Two of these links, one through the other, form the chain of a pair of handcuffs.
- Each link also passes through a swivel eye: 5.2 mm bore, 11.6 mm outside, 3.5 mm thick, with rounded edges.
- The pull is 2,200 N, in line.
- Inside length must be 13 to 17 mm: less brings the cuffs too close together, more makes the pair too long over its pivots.
- The link must swing freely in the eye and in its neighbour.
- It has to be closed through both, and must not open again.
- Sweat, rain and constant rubbing.
- Quantity: 200,000 a year.

Wire of 3.4 mm leaves 1.8 mm of freedom in the 5.2 mm eye. Its two sides carry 2,200 N at 121 MPa; the curved ends bend as well, so the link is hardened to 36 HRC.

The link is 23.1 × 12.9 mm outside and 16.3 × 6.1 mm inside. That length lies within the limits, and the width takes the 3.5 mm eye with room to swing.

A link that is only bent shut could be pried open, so the ends are butt welded. The steel is 23MnB4, which bends, welds and then hardens. The joint sits in the middle of a straight side, away from the ends, where the neighbours bear and rub. Its upset, 3.8 mm across and 2.2 mm long at the wire's surface, still passes through the eye. The welded chain is nickel plated last.

The part in FreeCAD (millimetres):

```python
"""Link. Long axis x; the butt weld lies on the +y side."""

import math

import FreeCAD as App
import Part
from FreeCAD import Vector

WIRE_D, LINK_L, LINK_W, WELD_D, WELD_L = 3.4, 23.1, 12.9, 3.8, 3.4

bend_r = (LINK_W - WIRE_D) / 2
end_x = (LINK_L - WIRE_D) / 2
straight_x = end_x - bend_r
seam = Vector(0, bend_r, 0)

x_axis = Vector(1, 0, 0)
sides = [
    Part.makeCylinder(WIRE_D / 2, 2 * straight_x, Vector(-straight_x, y, 0), x_axis)
    for y in (bend_r, -bend_r)
]
section = Part.Face(Part.Wire(
    Part.makeCircle(WIRE_D / 2, Vector(straight_x, bend_r, 0), x_axis)
))
bend = section.revolve(Vector(straight_x, 0, 0), Vector(0, 0, -1), 180)
other_bend = bend.rotated(Vector(0, 0, 0), Vector(0, 0, 1), 180)

weld_top = WELD_L - WELD_D / math.tan(math.radians(70))
profile = Part.Face(Part.makePolygon([
    Vector(-WELD_L / 2, 0, 0),
    Vector(WELD_L / 2, 0, 0),
    Vector(weld_top / 2, WELD_D / 2, 0),
    Vector(-weld_top / 2, WELD_D / 2, 0),
    Vector(-WELD_L / 2, 0, 0),
]))
weld = profile.revolve(Vector(0, 0, 0), x_axis, 360).translated(seam)

result = sides[0].multiFuse([sides[1], bend, other_bend, weld]).removeSplitter()
Part.show(result)
```
